The openings for a sliding latch weaken a 2 mm steel door where fingers pull on it, with up to 30 N. This part reinforces the door's inner face there.

Datum: the latch's middle on the door's inner face; x away from the door's free edge.

- Latch housing: 24 x 75, centred, its rim on the door.
- Screw bosses: 8 in diameter, at (0, ±45).
- Finger cup: from y = -21.3 to 3.7, its end at x = 11 when at rest. It slides 6.5 toward +x, against the door.
- A shutter behind the cup slides across this part, 1.9 from the door.
- The door's frame begins at x = -14. A card holder begins at x = 52.
- It is welded on and painted with the door.

One is fitted to each of 4,000 panels a year.

The shutter leaves 1.9 mm, so the doubler is 1.5 mm steel and keeps 0.4 mm clear of it. Low-carbon sheet spot welds to the door. A laser cuts it flat, and no tool is needed at this volume.

The outline is 35.5 x 130 mm, from x = -7.25 to 28.25. It stays 6.75 mm clear of the frame and lies mostly on the side away from it. The housing's cut-out, 25 x 76 mm, breaks through the near edge, so the part is a C that wraps the latch on three sides.

A 9 mm slot runs on past the housing to clear the screw bosses, and 15.5 mm of solid metal remains beyond it at each end. Beside the cup the cut-out reaches x = 18. The cup's end travels to 17.5, which leaves 0.5 mm, the same clearance as everywhere else round the latch.

CAD program (OpenSCAD, mm):

```openscad
// Latch plate. Doubler round the latch. Origin: the latch's middle, on the door.

$fn = 96;
eps = 0.01;

LATCH_W = 24;
LATCH_L = 75;
LATCH_WALL = 1.5;
RECESS_YS = [-34.5, -23];
EAR_Y = 45;
SCREW_BOSS_D = 8;
BOLT_TRAVEL = 6.5;
BOLT_PLAY = 0.2;
CUP_L = 25;
CUP_END = 11;
PULL_Y = RECESS_YS[1] + LATCH_WALL + BOLT_PLAY + CUP_L / 2;
LATCH_PLATE = [35.5, 130, 1.5];
LATCH_PLATE_X = 10.5;
LATCH_PLATE_R = 0.8;
LATCH_GAP = 0.5;  // round the latch in door and doubler

module oblong(x0, x1, y0, y1, r) {
    offset(r = r)
        translate([x0 + r, y0 + r])
            square([x1 - x0 - 2 * r, y1 - y0 - 2 * r]);
}

module cup_way(play, end, r) {
    oblong(0, end, PULL_Y - CUP_L / 2 - play, PULL_Y + CUP_L / 2 + play, r);
}

module latch_opening() {
    w = LATCH_W + 2 * LATCH_GAP;
    l = LATCH_L + 2 * LATCH_GAP;
    oblong(-w / 2, w / 2, -l / 2, l / 2, LATCH_PLATE_R);
    hull()
        for (y = [-EAR_Y, EAR_Y])
            translate([0, y])
                circle(d = SCREW_BOSS_D + 2 * LATCH_GAP);
    cup_way(LATCH_GAP, CUP_END + BOLT_TRAVEL + LATCH_GAP, LATCH_PLATE_R);
}

module plate() {
    w = LATCH_PLATE[0];
    h = LATCH_PLATE[1];
    t = LATCH_PLATE[2];
    difference() {
        translate([0, 0, -t])
            linear_extrude(height = t)
                oblong(LATCH_PLATE_X - w / 2, LATCH_PLATE_X + w / 2, -h / 2, h / 2, LATCH_PLATE_R);
        translate([0, 0, -t - eps])
            linear_extrude(height = t + 2 * eps)
                latch_opening();
    }
}

plate();
```
